The terminal box of a motor needs its cover: 3,000 a year, IP55, in coolant mist.

Take the centre of the box's rim as origin. The rim is 110 mm square with 8 mm corner radii. Four M6 threads lie on a 94 mm square. Round each stands a bare metal stop, 9 mm across and 1.2 mm above the rim. A rubber gasket, 1.5 mm thick, lies on the rim and is squeezed to 1.2 mm when the cover rests on the stops. It then pushes back with about 3 N per mm of edge, and it must stay squeezed all the way between the screws.

Wires at 460 V run inside. If one comes loose and touches the cover, the current must find its way to the earthed box through those stops. Fitters take the cover off for every connection.

The gasket pushes up along each 94 mm edge, but only the corners hold the lid down. Stiffness between the screws therefore sets the thickness.

With a 20 mm strip along the edge counted as a beam, 6.35 mm aluminium bows by 5 x 3 x 94⁴ / (384 x 70,000 x 427) = 0.10 mm. The squeeze is 0.3 mm, so the gasket stays tight at mid-edge. Half the thickness would be only an eighth as stiff. The gasket's push fades as it lifts the lid, so the bow would settle at 0.2 to 0.3 mm and leave less than 0.1 mm of squeeze at mid-edge, too little to trust in coolant mist.

A thick flat plate needs no ribs or folded rim, so it is simply laser cut from 5052-H32 and tumbled to take off the burrs. The alloy resists coolant and stays unpainted: bare metal rests on the bare stops and earths the lid.

The outline follows the rim, 110 mm square with 8 mm corners. Four 6.6 mm holes on 94 mm give the M6 screws 0.6 mm of play, so the lid drops on easily.

CAD program (FreeCAD, mm):

```python
"""Box lid. z = 0 is its underside, which rests on the stops 1.2 mm above the box's rim."""

import FreeCAD as App
import Part
from FreeCAD import Vector

CLEAR = {4: 4.5, 5: 5.5, 6: 6.6, 8: 9}
BOX_W = 110
BOX_R = 8
LID_T = 6.35
LID_SCREWS = 94


def grid(dx, dy, nx=2, ny=2, z=0):
    return [Vector(dx * (i - (nx - 1) / 2), dy * (j - (ny - 1) / 2), z) for j in range(ny) for i in range(nx)]


lid = Part.makeBox(BOX_W, BOX_W, LID_T, Vector(-BOX_W / 2, -BOX_W / 2, 0))
corners = [e for e in lid.Edges if abs(e.CenterOfMass.z - LID_T / 2) < 1e-6]
lid = lid.makeFillet(BOX_R, corners)

holes = [Part.makeCylinder(CLEAR[6] / 2, LID_T + 2, p) for p in grid(LID_SCREWS, LID_SCREWS, z=-1)]
lid = lid.cut(holes)

result = lid
Part.show(result)
```
